A small wheel beside the jet feels the wall and sets the stand-off. Its arm needs a mount on the back of the rotor head.

Datum: the middle of the head's four M8 threads, at u = ±34, v = ±12.5, with v towards the wall. A 10 mm plate lies between them and your part. The feeler arm, 10 thick, lies flat on your rear face and sweeps across the screws. It pivots on an M8 bolt at (−103, −32.5) and is clamped by two more, 30 mm from the pivot at 170° and 252.5° from the u axis. It must be adjustable by 15° each way. A welded-on stop block needs a straight edge at v = −89.5, centred on u = −70 and 32 wide; its screw stands 5.5 mm behind your rear face.

The wheel, at (38, 77.5) and 25 mm behind your rear face, takes 2 kN towards −v. Constant spray. One per machine, 25 a year.

Everything lies in one plane, so a laser-cut plate will do: 8 mm, in duplex 1.4462. It is stainless because paint wouldn't last under the clamped arm, and duplex because 304 is too weak at the stop block.

The arm sweeps over the fixing screws, so those four holes are countersunk on the rear face. The pivot is a 9 mm hole. Two curved slots at 30 mm radius cover at least 15° each way.

Through the stop, the wheel's push becomes 2 kN × 141/33 = 8.5 kN on the block, while the pivot is pulled the other way with 6.5 kN. All of it passes the corner between the leg on the left and the seat on the head. A sloping web 46 mm across fills that corner and takes its narrowest width from 39 to 68 mm. The wheel also stands 29 mm off the plate's middle and twists it with 58 N m. Taken as pure twist, that is about 43 MPa over 68 x 8 mm, and 80 without the web.

The edge at the stop block decides the steel. The stop screw stands 9.5 mm off the plate's middle, so its 8.5 kN bends that edge with 81 N m: 238 MPa over 32 x 8 mm, and 271 with the direct pull. 304 yields at about 210, but duplex at 450 MPa or more, which leaves a factor of 1.66.

The weld carries all of that too, so the edge, which the program leaves square, is ground to a bevel on the head's side and welded from there through the full 8 mm, with duplex filler. The root is dressed flush, and the block's thread cut only then, because the M10 stop screw passes only 0.5 mm behind the plate. The block's designer is asked for the same duplex, in the block's present size.

CAD program (CadQuery, mm):

```python
"""Feeler bracket. x is the brief's u, and y is its v + 917.5; the rear face lies on z = 0, and z points to the head."""

import math

import cadquery as cq

BOTH = (1, -1)
CLEAR = {3: 3.4, 4: 4.5, 5: 5.5, 6: 6.6, 8: 9, 10: 11, 12: 13.5, 16: 17.5, 20: 22}
HEAD_SCREWS = [(s * 34, v) for s in BOTH for v in (905, 930)]
BRACKET_T, FEELER_PIVOT, FEELER_CLAMP_R, FEELER_SLOTS = 8, (-103, 885), 30, ((155, 185), (235, 270))
STOP_V = 828  # the stop block's edge, welded through the full 8 from the head's side; the plate is duplex 1.4462, and the block must be too
BRACKET_WEB = 46  # a web fills the corner between the bracket's leg and its seat, behind the head plate
BRACKET_OUTLINE = [(-151, 867), (-114, STOP_V), (-46, STOP_V), (-46, 892 - BRACKET_WEB), (-46 + BRACKET_WEB, 892), (48, 892), (48, 958), (-48, 958), (-48, 940), (-106, 896), (-112, 911), (-150, 911)]


def around_pivot(r, angle):
    """A point at radius r and angle (degrees) about the feeler's pivot."""
    a = math.radians(angle)
    return (FEELER_PIVOT[0] + r * math.cos(a), FEELER_PIVOT[1] + r * math.sin(a))


def arc_slot(start, end, width):
    """A round-ended slot along the clamp radius, through the bracket's thickness."""
    inner, outer = FEELER_CLAMP_R - width / 2, FEELER_CLAMP_R + width / 2
    middle = (start + end) / 2
    return (
        cq.Workplane("XY")
        .moveTo(*around_pivot(outer, start))
        .threePointArc(around_pivot(outer, middle), around_pivot(outer, end))
        .tangentArcPoint(around_pivot(inner, end), relative=False)
        .threePointArc(around_pivot(inner, middle), around_pivot(inner, start))
        .tangentArcPoint(around_pivot(outer, start), relative=False)
        .close()
        .extrude(BRACKET_T)
    )


bracket = (
    cq.Workplane("XY")
    .polyline(BRACKET_OUTLINE)
    .close()
    .extrude(BRACKET_T)
    .edges("|Z")
    .fillet(3)
    .faces(">Z")
    .workplane(origin=(0, 0, 0))
    .pushPoints([FEELER_PIVOT])
    .hole(CLEAR[8])
)
for start, end in FEELER_SLOTS:
    bracket = bracket.cut(arc_slot(start, end, CLEAR[8]))

# clear holes and seats for ISO 10642 screws, sunk from the rear face, where the workplane's y points down
bracket = (
    bracket.faces("<Z")
    .workplane(origin=(0, 0, 0))
    .pushPoints([(x, -y) for x, y in HEAD_SCREWS])
    .cskHole(CLEAR[8], 2 * 1.12 * 8, 90)
)

result = bracket
```
